This part hangs a twin-spindle grinding set from the yoke of an air cylinder. Both rest on its top face. The datum is the point midway between the spindles, in mm.

- Yoke: 30 square, centred at (-41, -26.5). Two M3 screws come up into it at (-35, -20.5) and (-47, -32.5). Its 4 mm dowels at (-31.5, -36) and (-50.5, -17) stand 3 mm down.
- Motor plate: spans x -20 to 22.5. Three M6 screws come up on y = 0 at x = 16.5, 5 and -13.5. Its 4 mm dowels at (-4.5, -5) and (10.75, 5) also stand 3 mm down.

The plate's wings flex beyond y = ±9.8, so nothing may touch them there. If a descent is blocked, 200 N acts upward at (0, 30) or (0, -30). The air carries grinding dust. We need 500 a year.

The yoke and the plate lie at one level but offset both ways, so a flat L joins them without a bend. I laser-cut it from 6 mm S235 and blacken it.

The leg under the plate is 19 mm wide, which keeps it 0.3 mm inside the flexing wings. The leg under the yoke is 30 mm wide, to match it. A blocked descent bends the narrow leg at the corner with 200 × 26 = 5.2 N m and twists it with 6 N m. Together that is about 75 MPa, well under the steel's 235 MPa. The inner corner has a 6 mm radius that ends at the plate's edge.

All holes are made in one set-up on the mill, because the four dowel holes set the spindles' position to the cylinder. These are blind, reamed 3.3 mm deep with a small lead-in, so the dowels cannot drop through. Screw holes are plain clearance holes.

The model, in OpenSCAD:

```openscad
// Carrier arm.

$fn = 96;
eps = 0.01;

EDGE = 0.3;  // lead-ins of the dowel holes
M3_CLEAR = 3.4;
M6_CLEAR = 6.6;
PLATE_FRONT = 22.5;
FRONT_SCREW_X = 16.5;
MIDDLE_SCREW_X = 5;
REAR_SCREW_X = -13.5;
DOWEL_D = 4;
DOWEL_SLIP = 0.03;
STACK_DOWELS = [[-4.5, -5], [10.75, 5]];
DOWEL_REAMED = 3.3;
DOWEL_DRILLED = 3.8;
ARM_T = 6;
ARM_W = 19;
ARM_LEG_W = 30;
ARM_END_Y = -43.5;
ARM_BEND_R = 12;
ARM_ROOT = 6;
ARM_CORNER = 1;
CYL_X = -41;
CYL_Y = -26.5;
YOKE_PITCH = 12;
YOKE_HOLES = [[YOKE_PITCH / 2, YOKE_PITCH / 2], [-YOKE_PITCH / 2, -YOKE_PITCH / 2]];
YOKE_DOWEL_PITCH = 19;
YOKE_DOWELS = [[YOKE_DOWEL_PITCH / 2, -YOKE_DOWEL_PITCH / 2], [-YOKE_DOWEL_PITCH / 2, YOKE_DOWEL_PITCH / 2]];

ARM_OUTLINE = [
    [CYL_X - ARM_LEG_W / 2, ARM_END_Y, ARM_CORNER],
    [CYL_X + ARM_LEG_W / 2, ARM_END_Y, ARM_CORNER],
    [CYL_X + ARM_LEG_W / 2, -ARM_W / 2, ARM_ROOT],
    [PLATE_FRONT, -ARM_W / 2, ARM_CORNER],
    [PLATE_FRONT, ARM_W / 2, ARM_CORNER],
    [CYL_X - ARM_LEG_W / 2, ARM_W / 2, ARM_BEND_R]
];
STACK_SCREWS = [for (x = [FRONT_SCREW_X, MIDDLE_SCREW_X, REAR_SCREW_X]) [x, 0]];
ARM_YOKE_HOLES = [for (p = YOKE_HOLES) [CYL_X, CYL_Y] + p];
ARM_DOWELS = concat(STACK_DOWELS, [for (p = YOKE_DOWELS) [CYL_X, CYL_Y] + p]);

function xy(c) = [c[0], c[1]];
function unit(v) = v / norm(v);

// Arc points of a right-angled corner p, between its neighbours a and b.
function rounded(a, p, b, radius) =
    let (u = unit(a - p), v = unit(b - p), centre = p + radius * (u + v), steps = $fn / 4)
    [for (i = [0:steps]) centre - radius * (v * cos(90 * i / steps) + u * sin(90 * i / steps))];

// A flat outline from rounded, right-angled corners [x, y, radius].
module outline(corners) {
    n = len(corners);
    polygon([
        for (i = [0:n - 1])
            each rounded(xy(corners[(i + n - 1) % n]), xy(corners[i]), xy(corners[(i + 1) % n]), corners[i][2])
    ]);
}

module through_hole(d) {
    translate([0, 0, -eps])
        cylinder(h = ARM_T + 2 * eps, d = d);
}

// Blind dowel hole, going down from z = 0.
module dowel_hole() {
    sink_r = DOWEL_D / 2 + EDGE;
    translate([0, 0, -DOWEL_REAMED])
        cylinder(h = DOWEL_REAMED + eps, d = DOWEL_D + DOWEL_SLIP);
    translate([0, 0, -sink_r])
        cylinder(h = sink_r + eps, r1 = 0, r2 = sink_r + eps);
    translate([0, 0, -DOWEL_DRILLED])
        cylinder(h = DOWEL_DRILLED + eps, r = DOWEL_D / 2 - 0.1);
}

difference() {
    linear_extrude(ARM_T)
        outline(ARM_OUTLINE);
    for (p = STACK_SCREWS)
        translate(p) through_hole(M6_CLEAR);
    for (p = ARM_YOKE_HOLES)
        translate(p) through_hole(M3_CLEAR);
    for (p = ARM_DOWELS)
        translate([p[0], p[1], ARM_T]) dowel_hole();
}
```
